- Props a copper contact arm from behind, so that the closing blow of about 1.3 kN does not bend it.
- It stands inside a U of 26 x 3 mm copper bar, and goes in from the side before the U is sized on it.
- Datum: the inside of the U's bend, on the mid-plane of the gap.
- The gap is 6 mm high. The bend's inside radius is 3 mm.
- The contact tip, 8 x 8 mm, is centred 9 mm from the datum, on the outside of one arm.
- The other arm turns up into a 60° ramp, with a 3 mm inside radius centred 15 mm from the datum.
- Moulded walls stand 13.4 mm to each side of the bar's centre line.
- The two arms carry 250 A in opposite directions; no current may cross between them. Arcs burn nearby.
- Four per switch, 200,000 a year.

The prop has to be stiff in compression, insulating and unharmed by hot copper. A metal block would let the current skip the bend. A thermoplastic could creep when hot, so I press it in BMC, a glass-filled thermoset.

A cross bar, 26 mm wide and 6 mm long, stands directly under the tip. Even if only the 8 mm below the tip carried the blow, the stress would be 1,300 / (8 x 6) = 27 MPa, which is low for BMC in compression.

Two arms, each 2.4 mm wide, keep the bar in place. They run 17.6 mm from the bend to the ramp, with 0.2 mm of play at each end. Their ends are rounded to 3 mm and nest in the copper's curves, so the ramp keeps the prop from sliding out. Sideways, the chamber walls hold it with 0.4 mm of play.

The piece is symmetrical in all three directions and cannot be put in the wrong way round.

CAD program (FreeCAD, mm):

```python
"""Line anvil.

The datum, the inside of the U's bend on the mid-plane of the gap, is at x = 0, y = 18, z = 9.
The ramp lies toward +y, the contact tip toward +z.
"""

import math

import FreeCAD as App
import Part
from FreeCAD import Vector

DRAFT = 0.6
FLOOR = 3
BAR_T, BAR_W, BAR_R = 3, 26, 4.5
U_CENTRE = 21
RUNNER_END = 33
LOAD_SCREW_X = 8
TIP_V = 27
U_INSIDE, ANVIL_L, ANVIL_ARM, ANVIL_R, ANVIL_PLAY = BAR_R - BAR_T / 2, 6, 2.4, 1, 0.2

end = RUNNER_END + U_INSIDE - ANVIL_PLAY

middle, start = FLOOR + BAR_T + U_INSIDE, U_CENTRE - U_INSIDE + ANVIL_PLAY


def outline(z, inset):
    """The bar with its two arms, all sides moved in by inset, corners rounded."""
    w = BAR_W / 2 - inset
    y0, y1 = TIP_V - ANVIL_L / 2 + inset, TIP_V + ANVIL_L / 2 - inset
    a = LOAD_SCREW_X - ANVIL_ARM / 2 + inset
    b = LOAD_SCREW_X + ANVIL_ARM / 2 - inset
    low, high = start - 2 * ANVIL_R + inset, end + 2 * ANVIL_R - inset
    # counterclockwise
    points = [Vector(x, y, z) for x, y in (
        (-w, y0), (-b, y0), (-b, low), (-a, low), (-a, y0),
        (a, y0), (a, low), (b, low), (b, y0), (w, y0),
        (w, y1), (b, y1), (b, high), (a, high), (a, y1),
        (-a, y1), (-a, high), (-b, high), (-b, y1), (-w, y1),
    )]
    corners = []
    for i, p in enumerate(points):
        back = (points[i - 1] - p).normalize()
        ahead = (points[(i + 1) % len(points)] - p).normalize()
        convex = ahead.cross(back).z > 0
        r = ANVIL_R - inset if convex else ANVIL_R + inset
        corners.append((p + back * r,
                        p + (back + ahead) * (r * (1 - math.sqrt(0.5))),
                        p + ahead * r))
    edges = []
    for i, (p1, p2, p3) in enumerate(corners):
        edges.append(Part.Arc(p1, p2, p3).toShape())
        edges.append(Part.LineSegment(p3, corners[(i + 1) % len(corners)][0]).toShape())
    return Part.Wire(edges)


inset = U_INSIDE * math.tan(math.radians(DRAFT))
upper = Part.makeLoft([outline(middle, 0), outline(middle + U_INSIDE, inset)], True, True)
lower = upper.mirror(Vector(0, 0, middle), Vector(0, 0, 1))
part = upper.fuse(lower).removeSplitter()

# rounded ends, to fit inside the U
x = -BAR_W
y0, y1 = start + U_INSIDE, end - U_INSIDE
z0, z1 = middle - U_INSIDE, middle + U_INSIDE
slot = Part.Wire([
    Part.LineSegment(Vector(x, y0, z0), Vector(x, y1, z0)).toShape(),
    Part.Arc(Vector(x, y1, z0), Vector(x, end, middle), Vector(x, y1, z1)).toShape(),
    Part.LineSegment(Vector(x, y1, z1), Vector(x, y0, z1)).toShape(),
    Part.Arc(Vector(x, y0, z1), Vector(x, start, middle), Vector(x, y0, z0)).toShape(),
])
part = part.common(Part.Face(slot).extrude(Vector(2 * BAR_W, 0, 0)))

result = part.removeSplitter()
Part.show(result)
```
